Two pump rotors pass each other with 0.3 mm between them, and a pair of gears keeps them in step. You design the one on the driven-by-motor shaft. Its mate, cut to your tooth data, turns the opposite way at the same 2,900 rpm, 120 mm away. The mate's rim is adjustable for timing; yours needn't be.

Start from the bearing's inner ring, Ø44 outside, which your gear must press against. The mate's teeth begin 30 mm out from there, and bearing caps with their screws fill the first 14 mm. A disc and lock nut clamp your gear at 68 mm. The shaft is Ø30.02, with a key 8 mm wide that stands 3 mm proud.

The coupling slips at 70 N m, and all of that can cross the teeth, since the gas loads the two rotors by turns. Oil is splashed on. The whole pump may make 80 dB(A). We can't grind gear teeth. 300 a year.

Equal speeds on 120 mm centres call for a 120 mm pitch circle. With module 2, 58 teeth fill it exactly at a helix of 14.8°.

Noise sets the width. At 32 mm the teeth overlap 32 × sin 14.8° / (π × 2) = 1.3 times, so the next tooth takes load before the last lets go. Strength asks less: 70 N m at 60 mm radius is only 1,170 N. The teeth are thinned for 0.1 mm of backlash in the pair, since the lobes have just 0.3 mm.

We can't grind teeth, so they must keep their hobbed shape through hardening. 31CrMoV9 is nitrided, at a temperature that hardly distorts it. Bore and hub faces are ground afterwards.

The Ø44 hub runs 30 mm back to the bearing, past caps and screws, and 6 mm forward to the disc, so no separate spacers are needed. The Ø30 bore is a light press on the shaft, with a keyway for the torque.

CAD program (CadQuery, mm):

```python
"""Driving gear. z = 0 is the back of the teeth, 30 mm out from the bearing's inner ring; +Z points to the lock nut."""

import math
import cadquery as cq

CENTRES = 120
BREAK = 0.5
SHOULDER_R = 2  # in turned corners
ABUT_D = 44
END_D = 30
TEETH, MODULE, PRESSURE_ANGLE, BACKLASH, GEAR_W = 58, 2, 20, 0.1, 32
HELIX = math.degrees(math.acos(TEETH * MODULE / CENTRES))
GEAR_D = CENTRES + 2 * MODULE
HUB_BACK, HUB_FRONT = 30, 6  # hub on either side of the teeth
PILOT_D = 50
KEY_W = 8
KEYWAY = 3.3
KEYWAY_R = 0.5


def slope(degrees):
    return math.tan(math.radians(degrees))


def polar(r, degrees):
    return r * math.cos(math.radians(degrees)), r * math.sin(math.radians(degrees))


def keyed_bore(d, z0, z1):
    """A hub's bore with lead-ins and a DIN 6885 keyway on its +Y side."""
    r = d / 2
    bore = (
        cq.Workplane("XZ")
        .polyline([(0, z0), (r + BREAK, z0), (r, z0 + BREAK), (r, z1 - BREAK), (r + BREAK, z1), (0, z1)])
        .close()
        .revolve(360, (0, 0, 0), (0, 1, 0))
    )
    keyway = (
        cq.Workplane("XY", origin=(0, 0, z0))
        .box(KEY_W, r + KEYWAY, z1 - z0, centered=(True, False, False))
        .edges("|Z")
        .fillet(KEYWAY_R)
    )
    return bore.union(keyway)


def helical_teeth(hand):
    """Involute teeth from z = 0, where one of them lies on +X; hand is 1 for a right-hand helix."""
    pitch, tip, root = CENTRES / 2, GEAR_D / 2, CENTRES / 2 - 1.25 * MODULE
    base = pitch * math.cos(math.atan(slope(PRESSURE_ANGLE) / math.cos(math.radians(HELIX))))

    def involute(r):
        return math.tan(math.acos(base / r)) - math.acos(base / r)

    radii = [root + (tip - root) * k / 4 for k in range(5)]
    flank = [(r, math.degrees(math.pi / (2 * TEETH) - BACKLASH / (4 * pitch) + involute(pitch) - involute(r))) for r in radii]
    profile = cq.Workplane("XY").moveTo(*polar(root, -flank[0][1]))
    for at in (k * 360 / TEETH for k in range(TEETH)):
        rising, falling = ([polar(r, at + side * half) for r, half in flank] for side in (-1, 1))
        profile = (
            profile.spline(rising[1:], includeCurrent=True)
            .threePointArc(polar(tip, at), falling[-1])
            .spline(falling[-2::-1], includeCurrent=True)
            .threePointArc(polar(root, at + 180 / TEETH), polar(root, at + 360 / TEETH - flank[0][1]))
        )
    return profile.close().twistExtrude(GEAR_W, hand * math.degrees(GEAR_W * slope(HELIX) / pitch))


rim = helical_teeth(1)

hub, web, z0, z1 = ABUT_D / 2, PILOT_D / 2, -HUB_BACK, GEAR_W + HUB_FRONT
gear = (
    cq.Workplane("XZ")
    .moveTo(0, z0)
    .lineTo(hub - BREAK, z0)
    .lineTo(hub, z0 + BREAK)
    .lineTo(hub, -SHOULDER_R)
    .tangentArcPoint((SHOULDER_R, SHOULDER_R))
    .lineTo(web, 0)
    .lineTo(web, GEAR_W)
    .lineTo(hub + SHOULDER_R, GEAR_W)
    .tangentArcPoint((-SHOULDER_R, SHOULDER_R))
    .lineTo(hub, z1 - BREAK)
    .lineTo(hub - BREAK, z1)
    .lineTo(0, z1)
    .close()
    .revolve(360, (0, 0, 0), (0, 1, 0))
    .union(rim)
    .cut(keyed_bore(END_D, z0, z1))
)

result = gear
```
